When a motor's spring-applied brake closes, its lined disc is pressed against this plate, which must not yield or turn. Datum: the shaft's axis and the plate's rubbing face; angles are from horizontal, with the leads on top.

- Lining: ring 80 to 92 mm in diameter, pressed with 474 N.
- Support: three spacers, 7 mm across, at radius 50.25 mm and 30°, 150° and 270°. Each takes an M4 screw that enters from the plate's far side.
- A splined hub, 53.5 mm across, turns in the middle.
- Surrounding bore: 120 mm. Two brake leads in a sleeve pass over the top and need free height above 49 mm from the axis.
- Phase leads lie close to the far side, so no screw may stand proud.
- Torque on this face: up to 8.2 N m.
- Dry, with lining dust. 12,000 a year.

The lining needs a flat, stiff face and the screws need depth, so this is a plain steel ring. It is blanked from S235, drilled and countersunk in a jig, then ground on both faces to 3.8 mm.

The bore is 55 mm and clears the hub by 0.7 mm. The outside is 112 mm: that leaves about 1 mm of rim outside the countersinks and 4 mm to the surrounding bore. The M4 heads sink 0.2 mm under the face, away from the phase leads.

A flat on top, 49 mm from the axis, lets the brake leads pass. The lining ends at 46 mm, so its whole face stays supported.

The flat also narrows the ring to 21.5 × 3.8 mm midway between two spacers 87 mm apart. A third of the spring load there gives about 158 × 87 / 8 = 1,720 N mm, or 33 MPa, which is low for mild steel.

The part in build123d (millimetres):

```python
"""Fixed plate."""

from math import cos, radians, sin
from build123d import *

CLEARANCE = {3: 3.4, 4: 4.5, 5: 5.5, 6: 6.6}
SUNK = 0.2  # a countersunk head lies this far under the face
BODY_D = 108
COIL_GROOVE = (35.5, 46.5)
OUTER_POLE_R = (COIL_GROOVE[1] + BODY_D / 2) / 2
FIXED_T = 3.8
PLATE_BORE, FIXED_D, LEAD_FLAT = 55, 112, 49
SPACER_ANGLE = 30


def turned(point, angle):
    c, s = cos(radians(angle)), sin(radians(angle))
    return (point[0] * c - point[1] * s, point[0] * s + point[1] * c)


def polar(r, angle):
    return turned((r, 0), angle)


def ring_of(r, count, first=0):
    return [polar(r, first + k * 360 / count) for k in range(count)]


SPACERS = ring_of(OUTER_POLE_R, 3, SPACER_ANGLE)


def half_section(points, radius=0, rounded=()):
    """A closed outline of (radius, z) to revolve; the corners listed by number are rounded."""
    with BuildSketch(Plane.XZ) as section:
        Polygon(*points, align=None)
        if rounded:
            fillet([section.vertices().sort_by_distance((*points[k], 0))[0] for k in rounded], radius)
    return section.sketch


def sunk_hole(d, depth, way=-1):
    """A clearance hole from z = 0 with the countersink of ISO 10642."""
    mouth, r = 1.12 * d + SUNK, CLEARANCE[d] / 2
    with BuildPart() as hole:
        revolve(half_section([(0, 0), (mouth, 0), (r, way * (mouth - r)), (r, way * depth), (0, way * depth)]), Axis.Z)
    return hole.part


def brake_plate_outline(d):
    """A ring with a flat on top, over which the brake's leads pass."""
    with BuildSketch() as outline:
        Circle(d / 2)
        with Locations((0, LEAD_FLAT)):
            Rectangle(BODY_D, BODY_D, align=(Align.CENTER, Align.MIN), mode=Mode.SUBTRACT)
        Circle(PLATE_BORE / 2, mode=Mode.SUBTRACT)
    return outline.sketch


with BuildPart() as plate:
    extrude(brake_plate_outline(FIXED_D), amount=FIXED_T)
    with Locations((0, 0, FIXED_T)), Locations(*SPACERS):
        add(sunk_hole(4, FIXED_T), mode=Mode.SUBTRACT)

result = plate.part
```
